- Needed: 360 a year, to cover the brake and encoder on the back of a servo motor.
- Datum: the motor's rear face, 113 mm across, and its axis.
- Brake: 87 mm across, 36.3 mm long, gives off 20 W. Three M4 screws on a 72 mm circle hold it from behind; their heads reach 79 mm across and end at 40.3 mm.
- Encoder behind it: 40 mm across, ending at 48.3 mm. Its two ears span 57 mm, with screw heads up to 41.3 mm.
- Four M4 screws on a 103 mm circle hold the motor's rear end together.
- Signal connector: radial M8 stud, 8 mm long, under a flat hexagon 10 mm across, at 42.5 mm from the face, 25° clockwise from a screw as seen from behind.
- On a vehicle's steered wheel the motor swings about an upright axis that crosses its own, 117.7 mm in front of the datum face. Nothing may pass outside 175 mm from that axis.
- Indoor dust; no load beyond the connector's cable.

The swing decides the shape. A plain 95 mm cylinder long enough for the encoder would end at 51.5 mm, and its corner would sweep √(169.2² + 47.5²) = 175.7 mm, which is too much. So only a 48 mm boss over the encoder has the full length. The body stops at 49 mm with a 1.5 mm chamfer, and the sweep falls to 173 mm.

Inside, an 88 mm bore clears the brake by 0.5 mm all round and leaves a 3.5 mm wall. Behind the brake the bore narrows to 80 mm, which clears the heads of the brake's screws by 0.5 mm. The wall there is 7.5 mm, enough for the M8 thread and its spot face. The boss has 2 mm walls and clears the encoder's end by 1.2 mm.

A 5 mm foot takes the four M4 screws. All of this is round, so it is turned from 6061 bar, which also carries off the brake's heat. The foot's holes, the spot face and the thread follow in a jig, then it is anodised.

On the bare 95 mm round the signal connector's hexagon would bear only on a line, and gape by about 0.3 mm at the sides. So the thread starts in a spot face 12 mm across and 0.4 mm deep, which leaves 7.1 mm of wall. The 8 mm stud then ends 0.9 mm inside the neck, 40° round from the nearest of the brake's screws.

The model, in CadQuery:

```python
"""Motor hood. Only the boss over the encoder has the full length, so that the steered motor sweeps a small circle."""

import math
import cadquery as cq

CLEAR = {3: 3.4, 4: 4.5, 5: 5.5, 6: 6.6, 8: 9, 10: 11, 12: 13.5}  # ISO 273 medium
MOTOR_D = 113
MOTOR_L = 57
MOTOR_BACK_PCD = 103
SHIELD_T = 10
BRAKE_Z = MOTOR_L + SHIELD_T
BRAKE_L = 36.3
HOOD_D, HOOD_BORE, HOOD_NECK, HOOD_L, HOOD_FOOT, HOOD_END, HOOD_BOSS, HOOD_CHAMFER = 95, 88, 80, 49, 5, 2, (48, 51.5), 1.5
SIGNAL_Z = 109.5
SIGNAL_TURN = 20
SIGNAL_STUD = (8, 8)
SIGNAL_SEAT = (12, 0.4)  # spot face: diameter and depth


def turned(start, outside, bore=(), edge=0.5):
    """Turned piece from z = start; outside and bore are (diameter, up to z). Its outer corners get a lead-in."""
    def stairs(steps):
        return [point for (d, z), before in zip(steps, [start] + [z for _, z in steps]) for point in ((d / 2, before), (d / 2, z))]

    ring = stairs(outside) + stairs(bore or [(0, outside[-1][1])])[::-1]
    ring = [cq.Vector(*point) for point in ring]
    corners = []
    for before, here, after in zip(ring[-1:] + ring, ring, ring[1:] + ring[:1]):
        a, b = here - before, after - here
        cut = min(edge, 0.6 * a.Length, 0.6 * b.Length)
        if cut > 0.1 and here.x and a.cross(b).z > 0:
            corners += [here - a.normalized() * cut, here + b.normalized() * cut]
        else:
            corners.append(here)
    return (
        cq.Workplane("XZ")
        .polyline([(p.x, p.y) for p in corners])
        .close()
        .revolve(360, (0, 0, 0), (0, 1, 0))
    )


turn = math.radians(SIGNAL_TURN)
SIGNAL_AT = cq.Plane(
    origin=(HOOD_D / 2 * math.sin(turn), -HOOD_D / 2 * math.cos(turn), SIGNAL_Z - BRAKE_Z),
    xDir=(math.cos(turn), math.sin(turn), 0),
    normal=(math.sin(turn), -math.cos(turn), 0),
)

boss, top = HOOD_BOSS
hood = turned(
    0,
    [(MOTOR_D, HOOD_FOOT), (HOOD_D, HOOD_L), HOOD_BOSS],
    [(HOOD_BORE, BRAKE_L + 0.7), (HOOD_NECK, HOOD_L - HOOD_END), (boss - 2 * HOOD_END, top - HOOD_END), (0, top)],
)

# the corner that swings widest
corner = (
    cq.Workplane("XZ")
    .moveTo(HOOD_D / 2, HOOD_L)
    .polygon(4, 2 * HOOD_CHAMFER)
    .revolve(360, (0, 0, 0), (0, 1, 0))
)
hood = hood.cut(corner)

seat = cq.Workplane(SIGNAL_AT).circle(SIGNAL_SEAT[0] / 2).extrude(SIGNAL_SEAT[1], both=True)  # half of it stands outside the round
stud = cq.Workplane(SIGNAL_AT).circle(SIGNAL_STUD[0] / 2).extrude(-10)  # tapped for the signal connector
hood = hood.cut(seat).cut(stud)

screws = (
    cq.Workplane("XY")
    .polarArray(MOTOR_BACK_PCD / 2, 45, 360, 4)
    .circle(CLEAR[4] / 2)
    .extrude(HOOD_FOOT)
)
hood = hood.cut(screws)

result = hood
```
